A knob on a gimbal's arm moves the camera plate through a rack under that aluminium plate. The knob's anodised aluminium pinion has 12 teeth of module 0.5, is 5 mm wide, and its axis lies 4.4 mm below the plate's underside. With the plate in its zero position, measure along it from the pinion's axis: the plate travels 24 mm forwards and 16 mm backwards. Its underside has a groove 5.1 mm wide and 2 mm deep, an M2 thread 43.5 mm in front of the axis and a 2.5 mm hole 19.5 mm behind it. The M2 screw's head, 4 mm wide, hangs below the rack and ends the backward travel at the arm's front edge, 25.5 mm in front of the axis; a second screw beside the rack ends the forward travel. The arm below leaves a channel 5.8 mm wide and 2.3 mm deep. Camera and plate pull with up to 22 N when they hang steeply. The annual quantity is 200,000, for use in dust and without oil.

Cutting teeth into each aluminium plate would cost a machining step. A separate rack can be moulded with its teeth, and PA6-GF30 runs dry against the anodised pinion; its glass fibres would wear bare aluminium.

- Pitch line 1.4 mm below the plate: 4.4 mm less the pinion's 3 mm pitch radius.
- The bar is 5 mm wide and 3.9 mm high. It fills the groove and stands out 1.9 mm, which leaves 0.4 mm to the channel's floor.
- The teeth reach from 20 mm in front of the axis to 25 mm behind it, so the pinion stays in mesh over the 16 and 24 mm that it needs.
- Tooth stress: 22/(5 x 0.5 x 0.48) = 18 MPa, low for this material.
- A moulded peg of 2.59 mm presses into the 2.5 mm hole at the rear. A 2.2 mm hole at the front takes the M2 screw. The groove carries the side load, so no glue is needed.

The part in build123d (millimetres):

```python
"""Rack, as it stands under the plate: x runs backwards and z up. The pinion's axis lies at x = 38.5, z = -63.9, the plate's underside at z = -59.5."""

import math
from build123d import *

FINE_DRAFT = 0.6
PLATE_SLIDE = (-24, 16)
CARRIER_X = (13, 47)
PLATE_Y = -4
PLATE_Z = -59.5
KNOB_X = 38.5
KNOB_Z = -63.9
MODULE, PINION_TEETH, RACK_W = 0.5, 12, 5
RACK_END, RACK_PEG = KNOB_X - PLATE_SLIDE[0] + 1.1, (58, 2.5, 3)
STOP_SCREWS = [(CARRIER_X[0] - 2 - PLATE_SLIDE[1], PLATE_Y), (61.5, PLATE_Y - 5.1)]  # their heads end the plate's slide
CUT = Mode.SUBTRACT
ALONE = Mode.PRIVATE
UNIT = {"x": Vector(1, 0, 0), "y": Vector(0, 1, 0), "z": Vector(0, 0, 1)}


def outline(*points, grow=0.0):
    """A polygon through (u, v) or (u, v, corner radius), offset outwards by grow."""
    if sum(a[0] * b[1] - a[1] * b[0] for a, b in zip(points, points[1:] + points[:1])) < 0:
        points = points[::-1]
    spots = [Vector(p[0], p[1]) for p in points]
    corners = []
    for i, p in enumerate(points):
        a, b = (spots[i] - spots[i - 1]).normalized(), (spots[(i + 1) % len(spots)] - spots[i]).normalized()
        turn = math.atan2(a.cross(b).Z, a.dot(b))
        tip = spots[i] + Vector(a.Y + b.Y, -a.X - b.X) * (grow / (1 + a.dot(b)))
        r = max(p[2] + grow * math.copysign(1, turn), 0.3) if len(p) > 2 and p[2] else 0
        run = r * math.tan(abs(turn) / 2)
        corners.append((tip - a * run, tip + (b - a).normalized() * (r / math.cos(turn / 2) - r) if r else None, tip + b * run))
    edges = []
    for (start, middle, end), following in zip(corners, corners[1:] + corners[:1]):
        edges += [Edge.make_three_point_arc(start, middle, end)] if middle is not None else []
        edges += [Edge.make_line(end, following[0])] if (end - following[0]).length > 1e-6 else []
    return Face(Wire(edges))


def rect(u0, u1, v0, v1, r=0):
    return outline((u0, v0, r), (u1, v0, r), (u1, v1, r), (u0, v1, r))


def disc(d, u=0, v=0):
    return Face(Wire([Edge.make_circle(d / 2, Plane((u, v, 0)))]))


def slab(face, axis, start, end, draft=0.0, mode=Mode.ADD):
    """Extrudes a sketch along an axis, narrowing from start to end. Sketch axes: (y, z) on x, (x, z) on y, (x, y) on z."""
    plane = {"x": Plane.YZ, "y": Plane.XZ, "z": Plane.XY}[axis]
    solid = Solid.extrude_taper(face.face(), (0, 0, abs(end - start)), draft) if draft else Solid.extrude(face.face(), (0, 0, abs(end - start)))
    if plane.z_dir.dot(UNIT[axis]) * (end - start) < 0:
        solid = solid.mirror(Plane.XY)
    solid = solid.moved(Pos(UNIT[axis] * start) * plane.location)
    return solid if mode == ALONE else add(solid, mode=mode)


def lean(run, angle=FINE_DRAFT):
    return abs(run) * math.tan(math.radians(angle))


PITCH = math.pi * MODULE
PITCH_Z = KNOB_Z + MODULE * PINION_TEETH / 2
BACKLASH = 0.1

tip, root, slope = PITCH_Z - MODULE, PITCH_Z + 1.25 * MODULE, lean(1, 20)
with BuildPart() as rack:
    slab(rect(STOP_SCREWS[0][0] - 2.8, RACK_END, PLATE_Y - RACK_W / 2, PLATE_Y + RACK_W / 2), "z", PLATE_Z + 2, tip, FINE_DRAFT)
    for k in range(-13, 17):
        x, half = KNOB_X + k * PITCH, PITCH / 4 + BACKLASH / 4
        slab(outline((x - half - slope * MODULE, tip), (x + half + slope * MODULE, tip), (x + half - slope * 1.25 * MODULE, root), (x - half + slope * 1.25 * MODULE, root)), "y", PLATE_Y - 4, PLATE_Y + 4, mode=CUT)
    slab(disc(2.2, *STOP_SCREWS[0]), "z", PLATE_Z + 2, tip, mode=CUT)
    slab(disc(RACK_PEG[1] + 0.09, RACK_PEG[0], PLATE_Y), "z", PLATE_Z + 2, PLATE_Z + 2 + RACK_PEG[2], FINE_DRAFT)

result = rack.part
```
